This is the insulating shell of a three-pole, 690 V supply terminal: cables enter from above, clamp screws are turned from the front. Datum in mm: y back from the front face, z up from the copper's lower tips.

- Poles at 14.5 pitch; 45 wide at most, y up to 24.
- Cables: axis y 14.8, insulation to 9.5, conductor gauge 7.0.
- M6 screws: axis z 27, 5.6 heads out to y −1.55; driver shank 6; no 12 mm finger contact.
- Per pole inside: tub 13.2 wide, y 5.95–22.55, to z 30.2; steel cage 11 wide, top z 31.7; copper 7 wide, y 18.5–20, top z 33; sliding tongue 4.6 wide, y 4.8–18.5, top z 33.
- Base plate: 42.8 wide from y 1.0, z 20.5–21.7, with an apron below it at y 9.6–11.6 and, behind that, 1.3 slits midway between poles; closed for good.
- Copper leaves rearwards below z 14.6; creepage between poles 10.
- 200,000 a year.

The shell must insulate three live clamps and lead cables into them, so it is a box open below, in flame-retardant PA6-GF30, injection moulded. Pockets and cable collars lie in the main draw with 0.5° draft; only the screw collars need a slide.

Each cable collar has a 10 mm bore for the insulation and a funnel down to 7.2 mm, which passes the gauge. The screw collars stand 3.5 mm out, so the heads lie 1.95 mm inside a 6.5 mm bore that still admits the driver.

Partitions 1.1 mm thick fill what the tubs and their play leave of the pitch. The roof sits 0.1 mm above the cages, with a channel for each tongue and a seat for each copper end. The rear wall stops at z 14.7, above the copper, and 2.1 mm notches between poles lengthen the surface path.

The pockets are 0.4 mm narrower overall than the base plate. This overlap melts in an ultrasonic shear weld, which closes the box without screws.

The part in CadQuery (millimetres):

```python
"""Housing."""

import cadquery as cq
from math import radians, tan

PITCH = 14.5
POLE_X = (-PITCH, 0, PITCH)
POLES = [(x, 0) for x in POLE_X]
DRAFT = 0.5  # on both mouldings
SLOPE = tan(radians(DRAFT))
PLAY = 0.1  # on each side in a moulded seat
WIDTH, DEPTH, EDGE_R = 44.5, 23.7, 0.7
TOP_Z, RIM_Z, SKIRT_Z, STEP_Y = 34, 20.5, 14.7, 9.6
COLLAR_Y, COLLAR_D, COLLAR_H, COLLAR_BORE = 14.8, 13, 5, 10
MOUTH_D, MOUTH_H, ROOT_R = 12.5, 1.4, 0.4
SCREW_Z, PORT_D, PORT_L, PORT_BORE = 27, 9, 3.5, 6.5
WALL, ROOF, CORNER_R, PARTITION_Z = 1.2, 0.9, 0.5, 19
FUNNEL_H, THROAT_H = 2, 0.4
THROAT_D = 7.2  # passes the 7.0 gauge of IEC 60947-1 for rigid 25 mm2 and flexible 16 mm2
CEILING_Z = TOP_Z - ROOF
STRIP_T = 1.5
PAD_Y = COLLAR_Y + THROAT_D / 2 + PLAY
JAW_W = 7
SHOE_T = 1
TONGUE_W = 4.6
CAGE_W = 11
CAGE_H = 10
CAGE_T = 1.5
LAP_GAP = 0.05
WINDOW = 7.2  # room for the conductor in the cage, front to back, and the clamp's stroke
LAPS = 2 * CAGE_T + LAP_GAP
OPEN_Y = PAD_Y - WINDOW - SHOE_T
CAGE_Y, CAGE_BACK = OPEN_Y - LAPS, PAD_Y + STRIP_T + CAGE_T
RIB_SPAN = 12.4
DECK_T = 1.2
APRON_T = 2
TUB_T = 1.05
SHEAR, SHEAR_H = 0.2, 0.9  # interference and travel of the ultrasonic shear weld
DECK_Z = RIM_Z + DECK_T
APRON_BACK = STEP_Y + APRON_T
ROOF_Z = DECK_Z + CAGE_H + PLAY
TUB_W, TUB_Y, TUB_BACK = CAGE_W + PLAY + 2 * TUB_T, CAGE_Y - PLAY - WALL, CAGE_BACK + TUB_T
POCKET_W, BACK_Y = TUB_W + 2 * PLAY, TUB_BACK + PLAY
DECK_W, DECK_Y = 2 * (PITCH + SHEAR) + POCKET_W, WALL - SHEAR
LEAN = (RIM_Z - SKIRT_Z) * SLOPE


def upward(z):
    return cq.Workplane("XY", origin=(0, 0, z))


def band(width, y0, y1, xs=(0,), grow=0):
    """A rectangle from y0 to y1 on the centre line, or one at each of xs, grown all round for draft."""
    return (
        cq.Sketch()
        .push([(x, (y0 + y1) / 2) for x in xs])
        .rect(width + 2 * grow, y1 - y0 + 2 * grow)
        .reset()
    )


def pockets():
    """The room in the housing, open below."""
    # Three pockets; behind the apron their partitions reach well below the cages
    pocket = band(POCKET_W, WALL, BACK_Y, POLE_X, grow=LEAN).vertices().fillet(CORNER_R)
    room = upward(SKIRT_Z).placeSketch(pocket).extrude(ROOF_Z - SKIRT_Z, taper=DRAFT)
    for back, top in (BACK_Y, PARTITION_Z), (APRON_BACK + PLAY, DECK_Z):
        hall = band(2 * PITCH + POCKET_W, WALL, back, grow=LEAN).vertices("<Y").fillet(CORNER_R)
        room = room.union(upward(SKIRT_Z).placeSketch(hall).extrude(top - SKIRT_Z, taper=DRAFT))
    # The base plate enters a rebate, and its rim shears into the step above it
    rim_x = DECK_W / 2 - SHEAR
    for rebate in (
        band(DECK_W, DECK_Y, APRON_BACK, grow=LEAN),
        band(2 * SHEAR, DECK_Y, BACK_Y, (-rim_x, rim_x), grow=LEAN),
    ):
        room = room.union(
            upward(SKIRT_Z).placeSketch(rebate).extrude(DECK_Z - SHEAR_H - SKIRT_Z, taper=DRAFT)
        )
    # The roof is cored in front, and has a channel for each sliding tongue and a seat for each copper end
    for core in (
        band(CAGE_W, WALL + CORNER_R, CAGE_Y, POLE_X),
        band(TONGUE_W + 4 * PLAY, CAGE_Y, PAD_Y, POLE_X),
        band(JAW_W + 4 * PLAY, PAD_Y - PLAY, PAD_Y + STRIP_T + PLAY, POLE_X),
    ):
        room = room.union(upward(ROOF_Z).placeSketch(core).extrude(CEILING_Z - ROOF_Z))
    # Notches in the rear wall break the creepage path from one pole's copper to the next
    notches = band(PITCH - RIB_SPAN, TUB_Y, 2 * DEPTH, (-PITCH / 2, PITCH / 2))
    return room.union(
        upward(SKIRT_Z).placeSketch(notches).extrude(PARTITION_Z - SKIRT_Z, taper=DRAFT)
    )


def cable_entry():
    """Mouth, bore for the insulation, and a funnel that leads the strands straight into the window."""
    mouth_z, throat_z = TOP_Z + COLLAR_H - MOUTH_H, CEILING_Z + THROAT_H
    foot_r = COLLAR_BORE / 2 - (mouth_z - throat_z - FUNNEL_H) * SLOPE
    return (
        cq.Workplane("XZ", origin=(0, COLLAR_Y, 0))
        .polyline([
            (0, ROOF_Z), (THROAT_D / 2, ROOF_Z), (THROAT_D / 2, throat_z), (foot_r, throat_z + FUNNEL_H),
            (COLLAR_BORE / 2, mouth_z), (MOUTH_D / 2, mouth_z + MOUTH_H), (0, mouth_z + MOUTH_H),
        ])
        .close()
        .revolve(360, (0, 0), (0, 1))
    )


housing = upward(SKIRT_Z).placeSketch(band(WIDTH, 0, DEPTH)).extrude(TOP_Z - SKIRT_Z, taper=DRAFT)
# The front overhangs the base; sides and rear wall reach lower
housing = housing.cut(
    upward(SKIRT_Z)
    .placeSketch(band(2 * WIDTH, -STEP_Y, STEP_Y + LEAN))
    .extrude(RIM_Z - SKIRT_Z, taper=DRAFT)
)
inside_step = cq.Vector(0, STEP_Y, RIM_Z)
housing = (
    housing.edges("not <Z")
    .filter(lambda e: (e.Center() - inside_step).Length > 0.1)
    .fillet(EDGE_R)
)
# Cable collars
housing = housing.union(
    cq.Workplane("XY", origin=(0, COLLAR_Y, TOP_Z))
    .pushPoints(POLES)
    .circle(COLLAR_D / 2)
    .extrude(COLLAR_H, taper=DRAFT)
)
housing = (
    housing.edges("%CIRCLE")
    .filter(lambda e: abs(e.Center().z - TOP_Z) < 0.01)
    .fillet(ROOT_R)
)
# Screw collars keep fingers off the live heads
housing = housing.union(
    cq.Workplane("XZ", origin=(0, WALL, SCREW_Z))
    .pushPoints(POLES)
    .circle(PORT_D / 2)
    .extrude(WALL + PORT_L, taper=DRAFT)
)
port_x = PITCH + PORT_D / 2
housing = housing.edges(
    cq.selectors.BoxSelector(
        (-port_x, 0, SCREW_Z - PORT_D / 2), (port_x, WALL / 2, SCREW_Z + PORT_D / 2)
    )
).fillet(ROOT_R)
housing = housing.cut(
    cq.Workplane(cq.Plane(origin=(0, -PORT_L, SCREW_Z), xDir=(1, 0, 0), normal=(0, 1, 0)))
    .pushPoints(POLES)
    .circle(PORT_BORE / 2)
    .extrude(PORT_L + 2 * WALL, taper=DRAFT)
)
housing = housing.cut(pockets())
entry = cable_entry()
for x in POLE_X:
    housing = housing.cut(entry.translate((x, 0, 0)))

result = housing
```
